In a slide stainer, 24 lift-out tanks hang in one deck, partly over a drip trough. Measure x from the machine's middle and y forward from the rear wall.

- Tank centres: x = -480 to 370 in steps of 170; y = 111, 180, 249, 318. Each body is 144 × 64 mm at deck level.
- Nineteen tanks hang by end ears, 162 mm overall and 44 mm wide. The rear five from x = -310 stand on feet 155 mm overall. Running water leaves at their backs, between ribs 68.4 mm overall that reach 38.5 mm behind the centre.
- Trough: x = -404 to 464, inner faces at y = 68 and 364. Its front wall rises 6 mm above the deck.
- Ribs below at x = -560, -225, -55, 115 and 285 stiffen the deck; the trough's ends and the rear wall carry it.
- M4 screws: three through the trough's front wall into threads in the deck, at x = -330, -30 and 240, 11 mm below the deck's surface; four through the deck into nuts in the rear wall, at x = -520, -170, 250 and 450, 12 mm above it.
- Load: 220 N, at most 11 N per tank.
- Wiring right of x = 470 stays dry.
- Water, ethanol, xylene, stains.
- 200 a year.

One sheet locates all 24 tanks, so their spacing comes from a single laser program. It is 2 mm stainless 316, bent and passivated, because it is wetted by water, solvents and stains.

Each slot is 145.2 × 65.2 mm, 0.6 mm clear of the tank all round. The tanks bear only at their short ends, on webs, 24.8 mm wide between tanks, that lie over the ribs and trough ends. The strips between rows carry no tank, so 3.8 mm is enough there and four rows fit.

Behind the five running-water places the slot widens into an opening 76 mm wide, reaching 41.5 mm behind the tank's centre. It ends 1.5 mm before the trough's rear wall, so the overflow falls inside.

The front edge turns down 17 mm inside the trough's front wall, which leads spills into the trough. The rear edge turns up 22 mm against the wall. At the right, an upstand 10 mm above the surface keeps spills off the wiring. It stops 8 mm short of the front edge and 6 mm short of the turned-up rear edge, so alone it would let a spill run out at both corners. Each gap is closed by a 2 mm strip, 10 mm high, its foot cut to the bends and welded all along before the deck is passivated. Beyond the upstand's ends the sheet stops at x = 466, 2 mm short of the upstand's inner face, so a strip straight on would leave a slit. Each therefore starts on that face, 5 mm in from the upstand's end, and runs slantwise over the sheet to x = 460: at the rear to the turned-up edge, at the front to the front edge, inside the trough.

CAD program (FreeCAD, mm):

```python
"""Deck.

Here y runs back from the machine's front, with the rear wall at 588, and z up from the bench.
"""

import FreeCAD as App
import Part
from FreeCAD import Vector
from math import sqrt

T = 2  # sheet of the cabinet and the wet parts
WALL = 588  # front face of the rear wall
DECK = 249
TANK_L = 144
TANK_W = 64
SLOT_PLAY = 1.2
WEIR_W = 60
COLUMNS = [-480 + 170 * k for k in range(6)]
ROWS = [270 + 69 * k for k in range(4)]
DECK_FRONT, DECK_X0, DECK_X1 = 224, -568, 470
BASIN_Y0 = DECK_FRONT - T
X, Y, Z = Vector(1, 0, 0), Vector(0, 1, 0), Vector(0, 0, 1)

WASH_PLACES = [(x, ROWS[-1]) for x in COLUMNS[1:]]
DECK_PLACES = [(x, y) for y in ROWS for x in COLUMNS]
DECK_SCREWS = [(x, BASIN_Y0, DECK - 11) for x in (-330, -30, 240)] + [(x, WALL - T, DECK + 12) for x in (-520, -170, 250, 450)]


def prism(axis, outline, start, end):
    """An outline of (u, v) or (u, v, corner radius), extruded along X, Y or Z.

    Rounded corners must be square.
    """
    if axis == X:
        points = [Vector(start, p[0], p[1]) for p in outline]
    elif axis == Y:
        points = [Vector(p[0], start, p[1]) for p in outline]
    else:
        points = [Vector(p[0], p[1], start) for p in outline]
    corners = []
    for i, p in enumerate(points):
        radius = outline[i][2] if len(outline[i]) == 3 else 0
        back = (points[i - 1] - p).normalize()
        ahead = (points[(i + 1) % len(points)] - p).normalize()
        middle = p + (back + ahead) * (radius * (1 - 1 / sqrt(2)))
        corners.append((radius, p + back * radius, middle, p + ahead * radius))
    edges = []
    for i, (radius, first, middle, last) in enumerate(corners):
        if radius:
            edges.append(Part.Arc(first, middle, last).toShape())
        edges.append(Part.LineSegment(last, corners[(i + 1) % len(corners)][1]).toShape())
    return Part.Face(Part.Wire(edges)).extrude(axis * (end - start))


def bent(axis, line, start, end):
    """Sheet folded along a line; the metal lies to the left of the line."""
    points, near, far = [Vector(u, v, 0) for u, v in line], [], []
    lefts = [Z.cross(b - a).normalize() for a, b in zip(points, points[1:])]
    for p, before, after in zip(points, lefts[:1] + lefts, lefts + lefts[-1:]):
        turn = round(before.cross(after).z)
        q = p + (before + after) * (T / (1 + before.dot(after)))
        near.append((p.x, p.y, T + T * (turn > 0))[:2 + abs(turn)])
        far.append((q.x, q.y, T + T * (turn < 0))[:2 + abs(turn)])
    return prism(axis, near + far[::-1], start, end)


def holes(d, places, depth=12):
    return [Part.makeCylinder(d / 2, depth, Vector(*p), Y) for p in places]


def slots(length, width, radius, places):
    """Cutters with rounded corners, through the deck's sheet."""
    u, v = length / 2, width / 2
    return [
        prism(Z, [(x + a, y + b, radius) for a, b in ((-u, -v), (u, -v), (u, v), (-u, v))], DECK - 2 * T, DECK + T)
        for x, y in places
    ]


deck = bent(X, [(WALL - T, DECK + 22), (WALL - T, DECK), (DECK_FRONT, DECK), (DECK_FRONT, DECK - 17)], DECK_X0, DECK_X1 - 2 * T)
deck = deck.fuse(bent(Y, [(DECK_X1 - 10, DECK - T), (DECK_X1, DECK - T), (DECK_X1, DECK + 10)], DECK_FRONT + 8, WALL - 8))  # keeps spills off the wiring
deck = deck.removeSplitter()
# strips welded on close the upstand's corners; they are drawn too long, and cut to the bends
front = DECK_FRONT + 0.05  # a hair behind the edge, so that the strip can't hold the deck off the trough's wall
room = prism(X, [(front, DECK - 4.5), (DECK_FRONT + 4, DECK - 0.5), (WALL - T / 2, DECK - 0.5), (WALL - T / 2, DECK + 20), (front, DECK + 20)], DECK_X0, DECK_X1 - T / 2)
strips = [[(DECK_X1 - 18, DECK_FRONT - 13), (DECK_X1 + 6, DECK_FRONT + 26)], [(DECK_X1 + 6, WALL - 24), (DECK_X1 - 18, WALL + 9)]]
deck = deck.fuse([bent(Z, line, DECK - 5, DECK + 10).common(room) for line in strips])
deck = deck.cut(slots(TANK_L + SLOT_PLAY, TANK_W + SLOT_PLAY, 5, DECK_PLACES))
# the water from the wash tanks' weirs falls through here
deck = deck.cut(slots(WEIR_W + 16, 19, 3, [(x, y + TANK_W / 2) for x, y in WASH_PLACES]))
deck = deck.cut(holes(4, DECK_SCREWS[:3]) + holes(4.5, DECK_SCREWS[3:]))

result = deck.removeSplitter()
Part.show(result)
```
